By day a warning triangle is seen by the fluorescent area inside its reflective border. That area has to fold away with the sides. The datum is midway between two pegs on the lower side.

- The pegs are 5 mm in diameter and 325 mm apart.
- A 4 mm rivet with a 9 mm washer holds the top corner to the right side, 331 mm above the datum and 4 mm to the right. The cloth lies 15 mm further back there than at the pegs.
- The left side stands upright and is 7 mm thick. The sheet is in front of it at the pegs and behind it at the top, and crosses its depth between about 85 and 250 mm above the datum. There it must stay clear of the side's inner edge.
- The border leaves a triangular window with a 346 mm side, centred above the datum, with its lower edge 13 mm above the pegs. At least 315 cm² of it must show fluorescent.
- The centre stays open, with a side of at least 70 mm, and more helps against wind.
- Up to 7 mm above the peg line, and below it, pads on the lower side begin 182 mm to the right.
- There is 1.5 mm of depth for the lower edge.
- It is pulled taut on raising and creased on folding.
- Sun, rain and a hot boot.
- 300,000 a year.

It has to crease at every folding and still pull flat, so a rigid panel is out. The sheet is polyester fabric coated with fluorescent PVC, 0.5 mm thick, which fits easily into the 1.5 mm at the lower edge.

The opening is a triangle with a 196 mm side. Visible area is 0.433 × (346² − 196²), about 350 cm². At 217 mm it would be down to the required 315.

The lower hem reaches 12 mm below the pegs and stops at 180 mm on the right, short of the pads. Its holes are 5.2 mm, a close fit on the pegs. The top corner is a 10 mm radius ear, so the washer bears on cloth all round. Outline, opening and holes are cut in one stroke of a steel-rule die.

The part in CadQuery (millimetres):

```python
"""Sheet."""

from math import acos, atan2, cos, hypot, radians, sin, sqrt, tan
import cadquery as cq

SIDE = 405  # between the pivots, equilateral
HEIGHT = SIDE * sin(radians(60))
PIVOT_Z = 105
ARM_W = 34
ARM_T = 7
LAP_PLAY = 0.2
FLOOR = 1.5
SEAT = 5.5
WEB = 3
TIE_X, TIE_Y, TIE_HOLE = SIDE - 15, 4, 4.2  # for the sheet in the right arm, for the bar in the bottom arm
RIGHT_GAP, LEAN = 3.8, 4.5  # it folds in front of the bottom arm; its pivot leans back, so it rises behind the left arm
PAD = 1.5
PEG_PITCH = 325
PEG_D = 5
BAR_T = 1.5
OPENING = 196
SHEET_T, EAR_R, SHEET_HOLES = 0.5, 10, (PEG_D + 0.2, PEG_D + 0.2, TIE_HOLE)
HEM, HEM_END, CORNER = 12, 180, (193, 10)  # its lower right corner goes round the bottom arm's pads
EDGE = ((270, LAP_PLAY), (80, LAP_PLAY), (-HEM, -2))  # height, gap to the left arm: it laps behind it above, and over its rim below
STACK = SEAT + PAD + BAR_T + WEB  # from a corner rivet's head to its washers
RISE = STACK - SEAT - WEB / 2  # from the middle of the bottom arm's web to the face that the right arm turns on
LEANING = cq.Location((SIDE, 0, ARM_T + RIGHT_GAP - RISE), (1, 0, 0), -LEAN)
BOTTOM = cq.Location((-SIDE / 2, -BAR_T / 2 - PAD, PIVOT_Z), (1, 0, 0), 90)
RIGHT = BOTTOM * LEANING * cq.Location((0, 0, RISE), (0, 0, 1), 120)
TIE = RIGHT * cq.Location((TIE_X, TIE_Y, FLOOR))
TIE_PLACES = [BOTTOM * cq.Location(((SIDE + s * PEG_PITCH) / 2, TIE_Y, 0.4 - PAD)) for s in (-1, 1)]
TIE_PLACES.append(TIE * cq.Location((0, 0, -FLOOR - SHEET_T)))
TIES = [cq.Vector(place.toTuple()[0]) for place in TIE_PLACES]
SHEET = cq.Plane((TIES[0] + TIES[1]) * 0.5, TIES[1] - TIES[0], (TIES[1] - TIES[0]).cross(TIES[2] - TIES[0]))
SHEET_POINTS = [SHEET.toLocalCoords(p).toTuple()[:2] for p in TIES]


def ear_tangent(point, side):
    """Where the line from a point touches the ear: side -1 for its left, 1 for its right."""
    dx, dy = point[0] - ear[0], point[1] - ear[1]
    angle = atan2(dy, dx) + side * acos(EAR_R / hypot(dx, dy))
    return ear[0] + EAR_R * cos(angle), ear[1] + EAR_R * sin(angle)


left = [(-SIDE / 2 + (y + TIE_Y) / tan(radians(60)) + (ARM_W / 2 + gap) / sin(radians(60)), y) for y, gap in EDGE]
ear = SHEET_POINTS[2]

sheet = (
    cq.Workplane("XY")
    .moveTo(*left[0])
    .lineTo(*ear_tangent(left[0], -1))
    .threePointArc((ear[0], ear[1] + EAR_R), ear_tangent(CORNER, 1))
    .lineTo(*CORNER)
    .lineTo(HEM_END, CORNER[1])
    .lineTo(HEM_END, -HEM)
    .lineTo(*left[2])
    .lineTo(*left[1])
    .close()
    .extrude(SHEET_T)
    .edges("|Z")
    .filter(lambda e: e.Center().y < 2 * HEM)
    .fillet(2)
)

opening = (
    cq.Workplane("XY", origin=(0, HEIGHT / 3 - TIE_Y, 0))
    .transformed(rotate=(0, 0, 90))
    .polygon(3, 2 * OPENING / sqrt(3))
    .extrude(SHEET_T)
    .edges("|Z")
    .fillet(1)
)
sheet = sheet.cut(opening)

for point, d in zip(SHEET_POINTS, SHEET_HOLES):
    sheet = sheet.cut(cq.Workplane("XY").moveTo(*point).circle(d / 2).extrude(SHEET_T))

result = sheet
```
